This part closes the top of a pool robot's pump duct and lets the jet out upward. Heights are from its seat on the roof; the duct's axis is the centre.

- Pass 19 m³/h, and speed the water up enough for a thrust of about 15 N.
- Let no rod of 8 mm through: a propeller 63 mm across turns 3 mm below the seat.
- The duct has a 66 mm bore and a rim 71 mm across, ending 0.2 mm below the seat. At front or rear the rim may carry a moulding stub up to 0.6 mm above the seat and 10 mm wide.
- The part sits in an oval recess, 141 mm across the robot and 95 mm along it.
- The roof has two 2.8 mm screw pilots, 52 mm either side of the centre, across the robot.
- It lives in chlorinated water and full sun. 4,000 a year.

Thrust and finger safety both depend on the grille. At 5.3 kg/s, 15 N needs 2.83 m/s, so at most about 1,870 mm² free. The grille leaves about 1,820 mm², which gives 2.9 m/s and 15.4 N. The throat narrows from 66 to 60 mm, and 12 spokes, a hub and one hoop take up the rest. The hoop is needed because the spokes spread outward; with it, the widest opening takes a 7.0 mm rod.

ASA stands sun and pool water. It is injection moulded with the throat and grille on the core, so the spokes thin slightly downward. The oval skirt has 2.5 mm walls and measures 140 × 94 mm, which leaves 0.6 mm round it. The gate sits on the skirt's foot, hidden in the recess. Two notches under the throat, 11 mm wide and 0.7 mm deep, clear the duct's stub. The screw heads sink into 7.2 mm wells.

The model, in CadQuery:

```python
"""Outlet. Its seat is at z = 247, the duct's axis is z, and x runs along the robot."""

import math
import cadquery as cq

WALL = 2.5
DRAFT = 0.6  # degrees, on bosses and ribs
BLEND = 1.25
CLEAR_35 = 3.9
DUCT_D, SEAT_Z = 66, 247
OUTLET_SIZE, OUTLET_TOP, OUTLET_RX, OUTLET_RY, OUTLET_D, OUTLET_SPOKES = (47, 70), 266.5, 110, 600, 60, 12
OUTLET_SCREWS = [(0, 52), (0, -52)]
GATE_ROOM = (11, 0.7)  # width and depth of the notches in the outlet's throat, which clear the gate's stub on the duct's rim


def tan(degrees):
    return math.tan(math.radians(degrees))


def polar(r, degrees):
    return r * math.cos(math.radians(degrees)), r * math.sin(math.radians(degrees))


def cone(d, z0, z1, at=(0, 0), draft=DRAFT):
    """A round that is d across at z0 and narrows towards z1."""
    base, h = cq.Plane((*at, z0), (-3, 4, 0), (0, 0, 1)), z1 - z0
    return cq.Workplane(obj=cq.Solid.makeCone(d / 2, d / 2 - h * tan(draft), h).moved(cq.Location(base)))


def turned(profile):
    """A body of revolution about z from (radius, z) points."""
    return cq.Workplane("XZ").polyline(profile).close().revolve(360, (0, 0), (0, 1))


def dome(top, rx, ry, half=158):
    """A crown with the radius rx along the travel and ry across it."""
    x, rise = polar(rx, 25)
    foot = top - rx
    angle = math.degrees(math.asin(half / (ry - rx)))
    return (
        cq.Workplane("XZ")
        .moveTo(-x, foot + rise)
        .threePointArc((0, top), (x, foot + rise))
        .lineTo(x, foot)
        .lineTo(-x, foot)
        .close()
        .revolve(2 * angle, (0, top - ry), (1, top - ry))
        .rotate((0, 0, top - ry), (1, 0, top - ry), -angle)
    )


def outlet_oval(grow, z0, z1, lean=0.4):
    a, b = (half + grow for half in OUTLET_SIZE)
    return (
        cq.Workplane("XY", origin=(0, 0, z0))
        .ellipse(a, b)
        .workplane(offset=z1 - z0)
        .ellipse(a + lean / 2, b + lean / 2)
        .loft(ruled=True)
    )


def outlet_dome(inset=0):
    return dome(OUTLET_TOP - inset, OUTLET_RX - inset, OUTLET_RY - inset, 80)


def make_outlet():
    r, grille_z = OUTLET_D / 2, OUTLET_TOP - 11

    outlet = outlet_oval(0, SEAT_Z, 270, -0.8).intersect(outlet_dome())
    outlet = outlet.cut(outlet_oval(-WALL, SEAT_Z - 1, 270, -0.8).intersect(outlet_dome(WALL)))
    outlet = outlet.union(cone(DUCT_D + 4, SEAT_Z, 270, draft=-DRAFT).intersect(outlet_dome(1)))
    for at in OUTLET_SCREWS:
        outlet = outlet.union(cone(11.4, SEAT_Z, 270, at, -DRAFT).intersect(outlet_dome(1)))

    # the ceiling's edges, along the wall and around the bosses
    outlet = outlet.faces("%TORUS").faces("<Z").edges().fillet(BLEND)

    x0, x1 = r, DUCT_D / 2 + 4
    notches = (
        cq.Workplane("XY", origin=(0, 0, SEAT_Z))
        .pushPoints([((x0 + x1) / 2, 0), (-(x0 + x1) / 2, 0)])
        .rect(x1 - x0, GATE_ROOM[0])
        .extrude(GATE_ROOM[1], taper=10)
    )
    throat = turned([(0, SEAT_Z - 1), (DUCT_D / 2, SEAT_Z - 1), (DUCT_D / 2 - 0.1, SEAT_Z + 1), (r, 260), (r - 0.15, 270), (0, 270)])
    outlet = outlet.cut(notches).cut(throat)

    hub = turned([(5.5, grille_z), (7.8, grille_z), (8, 270), (0, 270), (0, OUTLET_TOP - WALL), (5.3, OUTLET_TOP - WALL)])
    hoop = turned([(21.2, grille_z), (23, grille_z), (23.2, 270), (21, 270)])  # no opening passes a rod of 7.2 mm
    x0, x1 = 7, r + 2.5
    spokes = (
        cq.Workplane(cq.Plane((0, 0, 270), (1, 0, 0), (0, 0, -1)))
        .polarArray((x0 + x1) / 2, 15, 360, OUTLET_SPOKES)
        .rect(x1 - x0, 2.2)
        .extrude(270 - grille_z, taper=DRAFT)
    )
    outlet = outlet.union(hub.union(hoop).union(spokes).intersect(outlet_dome(0.4)))

    for at in OUTLET_SCREWS:
        outlet = outlet.cut(cone(7.2, SEAT_Z + WALL, 271, at, -DRAFT))
    screw_holes = (
        cq.Workplane("XY", origin=(0, 0, SEAT_Z - 1))
        .pushPoints(OUTLET_SCREWS)
        .circle(CLEAR_35 / 2)
        .extrude(252 - (SEAT_Z - 1))
    )
    return outlet.cut(screw_holes)


result = make_outlet()
```
